Close the underside of a robot's hollow feet, and give the bin below something to screw to. Take z = 0 as the standing face, y to the back.

Inside, the feet measure two ellipses of 92 x 104 mm about (±51, -10), joined by a circle of 88 mm at the origin. Their screw bosses, for 2.6 mm screws, end at z = 5 at (±51, -50) and (±51, 30). M3 screws from the bin enter at (±55, -28) and (±55, 2) and reach z = 5. They are undone whenever the robot leaves its bin.

The loaded bin can hang from those four with 20 N, and a 5 N press on the robot's belly, 68.5 mm up, pulls at them too. A 5 mm LED must lie at x = 0, z = 6, pointing forward from y = -31. Nothing may stand below z = 0. Yearly need: 5,000.

The plate is ABS, moulded, 2 mm thick and 0.2 mm inside the feet's walls.

The M3 screws are undone again and again, so they get brass inserts, about 4.6 mm across the knurl and 5 long, melted into 4 mm holes in 8 mm bosses. Hanging, each holds 20 / 4 = 5 N. The key press adds 5 N x 68.5 / (2 x 30) = 6 N on each of one pair. Both are small for a knurled insert.

The feet's own screws sit in wells 6 mm wide and 3 mm deep, so no head stands below the sole. A 2 mm floor is left under each head, and the well's top meets the feet's boss at z = 5.

The LED drops into a small upright cradle with a slot of 5.04 mm, open at the top, and is glued. Everything draws straight up or down, so the mould needs no slides.

The model, in FreeCAD:

```python
"""Sole."""

import math
import FreeCAD as App
import Part
from FreeCAD import Vector

WALL = 2
RIB_DRAFT = 0.6
CLEAR = 2.9
WELL, WELL_WALL, WELL_FLOOR = 6, 1.5, 2  # sunk seat of a screw's head
FOOT_HALF, FOOT_X, FOOT_Y = (48, 54, 37), 51, -10
DRUM_R = 46
SOLE_SCREWS = [(s * FOOT_X, y) for s in (-1, 1) for y in (-50, 30)]
SOLE_SEAT = 5
INSERTS = [(s * 55, y) for s in (-1, 1) for y in (-28, 2)]
INSERT = (4, 5)  # hole's diameter for an M3 heat-set insert, and the insert's length
LAMP_Y, LAMP_Z = -31, 6


def tan(angle):
    return math.tan(math.radians(angle))


def peg(root, tip, d, draft=RIB_DRAFT):
    """A round post or core pin, d across at its tip."""
    way = Vector(*tip) - Vector(*root)
    if draft:
        return Part.makeCone(d / 2 + way.Length * tan(draft), d / 2, way.Length, Vector(*root), way)
    return Part.makeCylinder(d / 2, way.Length, Vector(*root), way)


def fin(root, tip, wide, high, draft=RIB_DRAFT):
    """An upright rib or pad, wide along x and high along y at its tip."""
    grow = 2 * (Vector(*tip) - Vector(*root)).Length * tan(draft)
    ends = []
    for (x, y, z), g in ((root, grow), (tip, 0)):
        a, b = (wide + g) / 2, (high + g) / 2
        ends.append(Part.makePolygon([
            Vector(x - a, y - b, z),
            Vector(x + a, y - b, z),
            Vector(x + a, y + b, z),
            Vector(x - a, y + b, z),
            Vector(x - a, y - b, z),
        ]))
    return Part.makeLoft(ends, True, True)


def footprint(grow, thick):
    """A plate with the outline of both feet and the drum between them."""
    drum = Part.makeCylinder(DRUM_R + grow, thick)
    feet = []
    for x in (-FOOT_X, FOOT_X):
        ellipse = Part.Ellipse(
            Vector(x, FOOT_Y + FOOT_HALF[1] + grow, 0),
            Vector(x - FOOT_HALF[0] - grow, FOOT_Y, 0),
            Vector(x, FOOT_Y, 0),
        )
        feet.append(Part.Face(Part.Wire(ellipse.toShape())).extrude(Vector(0, 0, thick)))
    return drum.multiFuse(feet).removeSplitter()


part = footprint(-WALL - 0.2, WALL)
posts, holes = [], []
for x, y in SOLE_SCREWS:
    posts.append(peg((x, y, WALL), (x, y, SOLE_SEAT), WELL + 2 * WELL_WALL))
    holes.append(peg((x, y, 0), (x, y, SOLE_SEAT - WELL_FLOOR), WELL))
    holes.append(peg((x, y, 0), (x, y, SOLE_SEAT), CLEAR, 0))
for x, y in INSERTS:
    posts.append(peg((x, y, WALL), (x, y, INSERT[1] + 3.5), 2 * INSERT[0]))
    holes.append(peg((x, y, 0), (x, y, INSERT[1] + 1.5), INSERT[0], 0))
posts.append(fin((0, LAMP_Y - 2, WALL), (0, LAMP_Y - 2, LAMP_Z + 2), 11, 2))  # the lamp's cradle
holes.append(peg((0, LAMP_Y, LAMP_Z), (0, LAMP_Y - 4, LAMP_Z), 5.04, 0))
holes.append(fin((0, LAMP_Y - 2, LAMP_Z + 3), (0, LAMP_Y - 2, LAMP_Z), 5.04, 4))

part = part.multiFuse(posts).removeSplitter()
for hole in holes:
    part = part.cut(hole)

result = part.removeSplitter()
Part.show(result)
```
